Long copper bars in a thyristor bay are tied to each other by two level plates of laminate. An upright at each side of the bay holds these plates in place.

- Heights count from the top of the bay's steel floor, on which the upright stands.
- The plates are 640 mm wide and 12 mm thick, with undersides at 785 and 1330 mm. They lie between the two uprights, whose facing sides are 656 mm apart.
- Each plate rests on a small steel angle fixed to the upright's facing side. The angles are 38 mm wide. The lower one is centred 30 mm behind the upright's middle, the upper one 30 mm ahead of it.
- Behind the facing side there are 40 mm to the edge of the bay.
- In a short circuit the plates tie the phases together, so the forces cancel within them. The uprights bear the plates' weight, under 5 kg each.
- Left and right should be one part. 80 a year.

The load is small, but the upright stands free on its foot and must not sway. A flat sheet 160 wide and 3 thick would have a second moment of 160 x 3³ / 12 = 360 mm⁴. With 38 mm flanges folded along both edges it has about 75,000 mm⁴, so I use a channel.

Its back faces the plates and is flat for the angles, which are welded on. Together they span 98 mm from front to rear, and the 160 mm back holds both clear of the bends. The flanges point to the side of the bay and stay within the 40 mm there.

It is 1342 mm high, which ends it level with the top of the upper plate. There are no holes, and the section is symmetrical, so the same part turned round serves the other side.

It is laser cut from S235, folded, welded to the floor and powder coated with the frame.

The model, in OpenSCAD:

```openscad
// Brace stand. z = 0 is the ground under the cabinet; the top of the bay's steel floor, on which the stand is welded, is at FLOOR_Z, 130 mm above it.

$fn = 96;

BEND_R = 3;  // inside; one thickness in thicker sheet
FRAME_T = 3;
BASE_H = 127;
FLOOR_Z = BASE_H + FRAME_T;
RAIL_W = 38;
BRACE_ZS = [915, 1460];
BRACE_STAND_W = 160;
PLATE_T = 12;

eps = 0.01;

// A rectangle with its back on the y axis and its two back corners rounded.
module round_backed(depth, width, r) {
    hull() {
        for (y = [-1, 1] * (width / 2 - r))
            translate([r, y]) circle(r);
        translate([r, -width / 2]) square([depth - r, width]);
    }
}

// A folded channel; its back lies on the y axis.
module channel(start, end, web, flange, t = FRAME_T) {
    r = max(t, BEND_R);
    translate([0, 0, start])
        linear_extrude(end - start)
            difference() {
                round_backed(flange, web, r + t);
                translate([t, 0])
                    round_backed(flange - t + eps, web - 2 * t, r);
            }
}

channel(FLOOR_Z, BRACE_ZS[1] + PLATE_T, BRACE_STAND_W, RAIL_W);
```
